- Replaceable gripping face for the jaws of a bench vise; two per vise, 40,000 a year.
- Seat: a flat on a cast iron jaw 150 mm wide, 17.8 mm high at mid-length from a ledge to the jaw's top. The ledge is 6 mm deep.
- Two tapped M6 holes, 89 mm apart about the middle and 9.25 mm above the ledge.
- Screws: countersunk M6 x 16, head 11.3 mm across. They should enter the iron by 9 mm, and their heads must stay clear of the work.
- Up to 9 kN presses on the face, from rough steel stock that must not slip while it is filed or sawn.
- Damp air and filings.

Rough steel would soon flatten soft teeth, so I use C45 flat bar, sawn to length, serrated and drilled while soft, then hardened to 50 to 55 HRC. Back and edges are ground afterwards, so the plate sits flat on its seat and ledge.

At 150 x 18.5 mm it covers the seat and stands at least 0.7 mm above the iron. At 10 mm thick it stands 4 mm proud of the ledge, and an M6 x 16 whose head lies 3 mm below the face enters the iron by just 9 mm. The 13 mm recesses above the countersinks keep the heads away from the work, and 4 mm of steel stays under each cone.

Two sets of grooves cross at 25 degrees either side of the plate's length. They are 0.7 mm deep and about 3.8 mm apart, and leave flat-topped diamonds that resist slipping both up and along.

The model, in build123d:

```python
"""Jaw plate. The face lies on z = 0, and the length along x."""

import math
from build123d import *

JAW_W = 150
PLATE_T, PLATE_H, PLATE_HOLES, PLATE_HOLE_D = 10, 18.5, (-44.5, 44.5), 6.6
SINK_D, RECESS_D, RECESS_H = 12.6, 13, 3
GROOVES, GROOVE_PITCH, GROOVE_ANGLE, GROOVE_DEPTH = 20, 9, 25, 0.7

with BuildPart() as plate:
    Box(JAW_W, PLATE_H, PLATE_T, align=(Align.CENTER, Align.CENTER, Align.MAX))
    for angle in (GROOVE_ANGLE, -GROOVE_ANGLE):
        with GridLocations(GROOVE_PITCH, 0, GROOVES, 1):
            with Locations(Rot(0, 0, angle) * Rot(45, 0, 0)):
                Box(50, GROOVE_DEPTH * math.sqrt(2), GROOVE_DEPTH * math.sqrt(2), mode=Mode.SUBTRACT)
    with Locations(*((x, 0) for x in PLATE_HOLES)):
        Hole(RECESS_D / 2, RECESS_H)
        with Locations((0, 0, -RECESS_H)):
            CounterSinkHole(PLATE_HOLE_D / 2, SINK_D / 2, PLATE_T, 90)

result = plate.part
```
